This flange forms one end of an ultra-high vacuum tube connection and bolts to a CF40 port. Depths run from its mating face.

- Port: six 6.7 mm holes on 58.7 mm; gasket recess 48.3 mm; sealing edge on 41.9 mm, 0.65 mm deep, outer flank 20°.
- Gasket: copper, 48.15 mm outside, 2 mm thick, half in each flange.
- Tube: 304 stainless, 38.1 mm outside, 35 mm bore, 0.3 mm end chamfer. Its end lies 5 mm deep; the joint is made from the vacuum side.
- Bolts: M6 x 35 with washers and nuts, through this flange and a port flange up to 13 mm thick; 60 kN in all.
- Room: 70 mm across.
- Sprayed helium must reach the gasket with the faces closed.
- Bakes reach 450 °C.
- Yearly need: 1,000.

304 stainless suits the tube's weld and expands almost like the copper gasket. The flange is turned from 70 mm bar to 69.5 mm. At 12.7 mm thick, it leaves the bolt 0.9 mm beyond the nut: 12.7 + 13 + 3.2 + 5.2 = 34.1 mm.

Face, gasket wall and knife edge are turned last, in one chucking, so they run true. The wall would stop a tool that turns the flank outward, so the flank runs out at 44.6 mm into a groove 1.4 mm deep. The copper reaches only 43.9 mm.

A 38.2 mm socket takes the tube against a shoulder. The 36 mm throat bares 0.5 mm of the tube's end for an inside weld, and the socket gap stays open to the air.

Two round grooves, midway between holes, deepen from 0.8 mm at the rim to 1.26 mm at the wall. They carry helium under the gasket, whose surface lies 1 mm deep.

CAD program (FreeCAD, mm):

```python
"""Fixed flange."""

import math

import FreeCAD as App
import Part
from FreeCAD import Vector

TUBE_D = 38.1
THROAT_D = 36  # it bares a lip of the tube's end for the weld
SETBACK = 5  # from a flange's face to the tube's end
SOCKET_D = TUBE_D + 0.1
FLANGE_D = 69.5
FLANGE_T = 12.7
RIM_CHAMFER = 0.6
RIM_GROOVE_W = 1.4  # 90 degree vee round the rim
RIM_GROOVE_Z = FLANGE_T / 2
LEAK_R = 1.25  # round grooves in the face, which lead helium from the rim to the gasket
LEAK_DEPTH = 0.8  # at the rim
LEAK_SLOPE = 2.5  # they deepen inward, to pass under the gasket's edge
EDGE_BREAK = 0.2  # at the mouths of holes and bores
ROOT_R = 0.2  # in turned corners
BOLT_CIRCLE = 58.7
BOLT_COUNT = 6
BOLT_HOLE_D = 6.7
BOLT_START = 180 / BOLT_COUNT  # the leak grooves lie midway between holes
RECESS_D = 48.3  # wall round the copper gasket
KNIFE_D = 41.9
KNIFE_DEPTH = 0.65
KNIFE_FLAT = 0.1  # on the tip, where its height is gauged; no edge break
KNIFE_ANGLE = 20  # of the outer flank to the face; turned, with no radial marks
STEP_D = KNIFE_D - KNIFE_FLAT
FLANK_D = KNIFE_D + KNIFE_FLAT
FLOOR_DEPTH = 1.2  # inside the knife edge
RELIEF_D = 44.6  # beyond the copper's bite, the fixed flange's flank runs out into a groove
RELIEF_DEPTH = 1.4
LEAK_END_D = RECESS_D - 2 * ROOT_R  # the leak grooves end at the wall's foot, clear of the knife edge

ORIGIN = Vector(0, 0, 0)
Z_AXIS = Vector(0, 0, 1)


def flank_depth(d):
    """Depth of the knife edge's sloping flank at diameter d."""
    return KNIFE_DEPTH + (d - FLANK_D) / 2 * math.tan(math.radians(KNIFE_ANGLE))


def leak_depth(d):
    """Depth of a leak groove at diameter d."""
    return LEAK_DEPTH + (FLANGE_D - d) / 2 * math.tan(math.radians(LEAK_SLOPE))


def circles(part, d, *heights):
    """The edges of diameter d at these heights."""
    return [e for e in part.Edges if isinstance(e.Curve, Part.Circle)
            and abs(2 * e.Curve.Radius - d) < 0.001
            and any(abs(e.Curve.Center.z - z) < 0.001 for z in heights)]


def flange_blank():
    """The disc with its grooved rim and the bolt holes."""
    blank = Part.makeCylinder(FLANGE_D / 2, FLANGE_T)
    blank = blank.makeChamfer(RIM_CHAMFER, circles(blank, FLANGE_D, 0, FLANGE_T))

    # vee with a rounded root, open past the rim
    root = FLANGE_D / 2 - RIM_GROOVE_W / 2  # where the flanks would meet
    mouth = root + RIM_GROOVE_W
    t = ROOT_R / math.sqrt(2)  # from there to the ends of the arc, in x and z
    lower = Vector(root + t, 0, RIM_GROOVE_Z - t)
    middle = Vector(root + ROOT_R * (math.sqrt(2) - 1), 0, RIM_GROOVE_Z)
    upper = Vector(root + t, 0, RIM_GROOVE_Z + t)
    arc = Part.Arc(lower, middle, upper).toShape()
    flanks = Part.makePolygon([upper,
                               Vector(mouth, 0, RIM_GROOVE_Z + RIM_GROOVE_W),
                               Vector(mouth, 0, RIM_GROOVE_Z - RIM_GROOVE_W),
                               lower])
    rim_groove = Part.Face(Part.Wire([arc] + flanks.Edges))
    blank = blank.cut(rim_groove.revolve(ORIGIN, Z_AXIS, 360))

    hole = Part.makeCylinder(BOLT_HOLE_D / 2, FLANGE_T, Vector(BOLT_CIRCLE / 2, 0, 0))
    blank = blank.cut([hole.rotated(ORIGIN, Z_AXIS, BOLT_START + i * 360 / BOLT_COUNT)
                       for i in range(BOLT_COUNT)])
    return blank.makeChamfer(EDGE_BREAK, circles(blank, BOLT_HOLE_D, 0, FLANGE_T))


def leak_grooves():  # two, opposite each other
    inner, outer = (Vector(d / 2, 0, leak_depth(d) - LEAK_R) for d in (LEAK_END_D, FLANGE_D + 1))
    groove = Part.makeCylinder(LEAK_R, (outer - inner).Length)
    groove.Placement = App.Placement(inner, App.Rotation(Vector(0, 1, 0), 90 + LEAK_SLOPE))
    return [groove, groove.rotated(ORIGIN, Z_AXIS, 180)]


def port_hollow(back, foot):
    """Gasket recess, knife edge, throat, and tube socket out to the back face. foot leads from wall to flank."""
    points = [(0, 0), (RECESS_D / 2, 0), *foot,
              (FLANK_D / 2, KNIFE_DEPTH), (STEP_D / 2, KNIFE_DEPTH), (STEP_D / 2, FLOOR_DEPTH),
              (THROAT_D / 2, FLOOR_DEPTH), (THROAT_D / 2, SETBACK),
              (SOCKET_D / 2, SETBACK), (SOCKET_D / 2, back), (0, back), (0, 0)]
    profile = Part.Face(Part.makePolygon([Vector(x, 0, z) for x, z in points]))
    hollow = profile.revolve(ORIGIN, Z_AXIS, 360)
    hollow = hollow.makeFillet(ROOT_R, circles(hollow, STEP_D, FLOOR_DEPTH) + circles(hollow, SOCKET_D, SETBACK))
    return hollow.makeChamfer(EDGE_BREAK, circles(hollow, THROAT_D, FLOOR_DEPTH))


relief = [(RECESS_D / 2, RELIEF_DEPTH), (RELIEF_D / 2, RELIEF_DEPTH), (RELIEF_D / 2, flank_depth(RELIEF_D))]
flange = flange_blank().cut(port_hollow(FLANGE_T, relief))
flange = flange.makeFillet(ROOT_R, circles(flange, RECESS_D, RELIEF_DEPTH))
flange = flange.makeChamfer(EDGE_BREAK, circles(flange, RECESS_D, 0) + circles(flange, SOCKET_D, FLANGE_T))
flange = flange.cut(leak_grooves())

result = flange
Part.show(result)
```
